Laid over a car or boat battery, this part clamps it through a glued-on foam pad of 260 x 30 x 6 mm. Heights are from the battery's seat, positions from its centre. The lid's raised middle, 270 x 84 mm, is at 171.5 ± 1.6 mm; the pad must be squeezed 2.4 mm at the nominal height, and the tallest lid may just touch metal. Two ribs of equal height, 42 mm wide at 75 mm either side, run back to 74 mm. The rest of the lid is at least 5 mm lower. Terminals 19.5 mm across stand 122.5 mm either side and 60 mm forward, and need 5 mm of air. Two posts, 12.54 mm across and tapped 5/16-18, end at 173.6 mm, 184 mm either side. They must locate the part before it is tightened. Two screws with 82° flat heads, 16.66 mm across the theoretical sharp edge, hold it down. A shock lifts it with 2,750 N. It is on show in wet places; 300 a year.

Everything under this part is at a different height, which suits milling from solid. I use 6061-T6 plate, finished at 10.5 mm and polished.

The underside sits at 168.6 mm, just above the lower part of the tallest lid. A 278 x 92 mm recess, 4.5 mm deep, puts its roof at 173.1 mm, where the tallest lid touches. Two arms of it clear the ribs. A well 2 mm deeper holds the pad, whose free face then hangs at 169.1 mm and gives the 2.4 mm squeeze.

Sockets of 13 mm, 5 mm deep, slip over the posts and stop on their ends. Front notches 45 mm wide leave 12.75 mm beside each centred terminal.

With the whole shock at mid-span, the moment where the arms begin is 1,375 × 134 = 184 N·m, or about 120 MPa against 240 MPa. The thinnest metal over the pad, where a decorative groove crosses the well's edge, is a little under 3 mm.

The part in CadQuery (millimetres):

```python
"""Top plate. Z = 0 is its underside, 168.6 above the battery's seat; the front is towards -Y."""

import math

import cadquery as cq

PLATE_T = 10.5
BEVEL = 2.5
BUFF_R = 1  # buffing rounds both edges of the bevel
EDGE_BREAK = 0.3
SOCKET_DEPTH = 5  # each post stands this deep in the plate
TOP_END = [(202.5, 0, 80), (186.5, 55, 300), (179.5, 89.5, 6)]
SIDE_HOLLOW, SIDE_TIP = (62, 94, 400), (0, 99, 300)
HEAD_ANGLE = 82
CLEAR_D = 8.7
TOP_SINK_D = 15  # the heads stand 1 proud of the top plate
POST_SPAN = 368
NOTCH_SPAN, NOTCH_W, NOTCH_R = 245, 45, 19  # room round the terminals
NOTCH_END_Y = -35.5
NOTCH_MOUTH_R = 5
RECESS_L, RECESS_W, RECESS_R = 278, 92, 6.5  # takes the lid's raised middle
RECESS_DEPTH = 4.5
RELIEF_SPAN, RELIEF_W, RELIEF_END_Y = 150, 50, 79  # two arms of the recess
REBATE_X, REBATE_DEPTH = 194, 3  # finger lift under each tip
TOP_SOCKET_D, TOP_SOCKET_MOUTH_D = 13, 14  # slip over the posts and keep the loose plate off the terminals
BALL_D, GROOVE_DEPTH = 6, 1.4
LONG_GROOVES = [(151, 61.5, 65.5), (161, 24, 29)]  # half length, y at the ends, y of the rounded apex
GROOVE_BOW_R = 2000
PAIRED_GROOVES = [((37, -18), (135, -16.5)), ((27, -56.5), (84.5, -55.5))]  # ends of the right-hand ones
PAD_L = 260
PAD_W = 30
PAD_R = 6
WELL_DEPTH, WELL_ROOM = 2, 1  # its well in the recess's roof, with room to bulge
POSTS = [(-POST_SPAN / 2, 0), (POST_SPAN / 2, 0)]


def round_corner(outline, x, y, radius):
    outline.reset().vertices(cq.selectors.NearestToPointSelector((x, y, 0))).fillet(radius)


def plate_outline(end):
    tip, *flank = [*end, SIDE_HOLLOW]
    back = [tip, *flank, SIDE_TIP, *[(-x, y, r) for x, y, r in reversed(flank)]]
    corners = back + [(-x, -y, r) for x, y, r in back]
    points = [(x, y) for x, y, _ in corners]
    outline = cq.Sketch().polygon([*points, points[0]])
    for x, y, radius in corners:
        round_corner(outline, x, y, radius)
    return outline.reset()


def notched_outline():
    reach = SIDE_TIP[1]
    notch_y = NOTCH_END_Y - reach / 2
    outline = (
        plate_outline(TOP_END)
        .push([(-NOTCH_SPAN / 2, notch_y), (NOTCH_SPAN / 2, notch_y)])
        .rect(NOTCH_W, reach, mode="s")
    )
    for notch_x in (-NOTCH_SPAN / 2, NOTCH_SPAN / 2):
        for flank_x in (notch_x - NOTCH_W / 2, notch_x + NOTCH_W / 2):
            round_corner(outline, flank_x, NOTCH_END_Y, NOTCH_R)
            round_corner(outline, flank_x, -reach, NOTCH_MOUTH_R)
    return outline.reset()


def recess_outline():
    return (
        cq.Sketch()
        .rect(RECESS_L, RECESS_W)
        .push([(-RELIEF_SPAN / 2, RELIEF_END_Y / 2), (RELIEF_SPAN / 2, RELIEF_END_Y / 2)])
        .rect(RELIEF_W, RELIEF_END_Y)
        .reset()
        .clean()
        .vertices()
        .fillet(RECESS_R)
        .reset()
    )


def pad_outline(room=0):
    return (
        cq.Sketch()
        .rect(PAD_L + 2 * room, PAD_W + 2 * room)
        .vertices()
        .fillet(PAD_R + room)
        .reset()
    )


def groove_lines():
    """Paths of the ball's centre."""
    plane = cq.Plane(origin=(0, 0, PLATE_T - GROOVE_DEPTH + BALL_D / 2))
    lines = []
    for x, end_y, apex_y in LONG_GROOVES:
        slope = math.atan2(apex_y - end_y, x)
        bow_x = GROOVE_BOW_R * math.sin(slope)
        bow_y = apex_y - bow_x * math.tan(slope)
        lines.append(
            cq.Workplane(plane)
            .moveTo(-x, end_y)
            .lineTo(-bow_x, bow_y)
            .tangentArcPoint((bow_x, bow_y), relative=False)
            .lineTo(x, end_y)
            .wire()
            .val()
        )
    for (x1, y1), (x2, y2) in PAIRED_GROOVES:
        for side in (1, -1):
            lines.append(cq.Workplane(plane).moveTo(side * x1, y1).lineTo(side * x2, y2).wire().val())
    return lines


def make_groove(line):
    """The room that a ball sweeps along one line of the top face."""
    start = cq.Plane(line.positionAt(0), (0, 0, 1), line.tangentAt(0))
    groove = cq.Workplane(start).circle(BALL_D / 2).sweep(line)
    for end, outward in [(0, -1), (1, 1)]:
        cap = cq.Plane(line.positionAt(end), (0, 0, 1), line.tangentAt(end) * outward)
        groove = groove.union(cq.Workplane(cap).sphere(BALL_D / 2, angle1=0))
    return groove


def bevelled_plate(outline):
    return (
        cq.Workplane("XY")
        .placeSketch(outline)
        .extrude(PLATE_T)
        .faces(">Z")
        .edges()
        .chamfer(BEVEL)
        .edges(">Z or >>Z[-3]")  # top and foot of the bevel
        .fillet(BUFF_R)
        .faces("<Z")
        .edges()
        .chamfer(EDGE_BREAK)
    )


plate = bevelled_plate(notched_outline())

# Underside: lid recess and finger lifts
plate = plate.cut(cq.Workplane("XY").placeSketch(recess_outline()).extrude(RECESS_DEPTH))
rebate_l = TOP_END[0][0] - REBATE_X
rebate_mid = REBATE_X + rebate_l / 2
plate = plate.cut(
    cq.Workplane("XY")
    .pushPoints([(-rebate_mid, 0), (rebate_mid, 0)])
    .rect(rebate_l, RECESS_W)
    .extrude(REBATE_DEPTH)
)

# Pad well and post sockets
plate = plate.cut(cq.Workplane("XY").placeSketch(pad_outline(WELL_ROOM)).extrude(RECESS_DEPTH + WELL_DEPTH))
plate = (
    plate.copyWorkplane(cq.Workplane("XY").workplane(invert=True))
    .pushPoints(POSTS)
    .cskHole(TOP_SOCKET_D, TOP_SOCKET_MOUTH_D, HEAD_ANGLE, depth=SOCKET_DEPTH)
)

# Top face: ball-milled grooves and screw holes
for line in groove_lines():
    plate = plate.cut(make_groove(line))
plate = (
    plate.copyWorkplane(cq.Workplane("XY", origin=(0, 0, PLATE_T)))
    .pushPoints(POSTS)
    .cskHole(CLEAR_D, TOP_SINK_D, HEAD_ANGLE)
)

result = plate
```
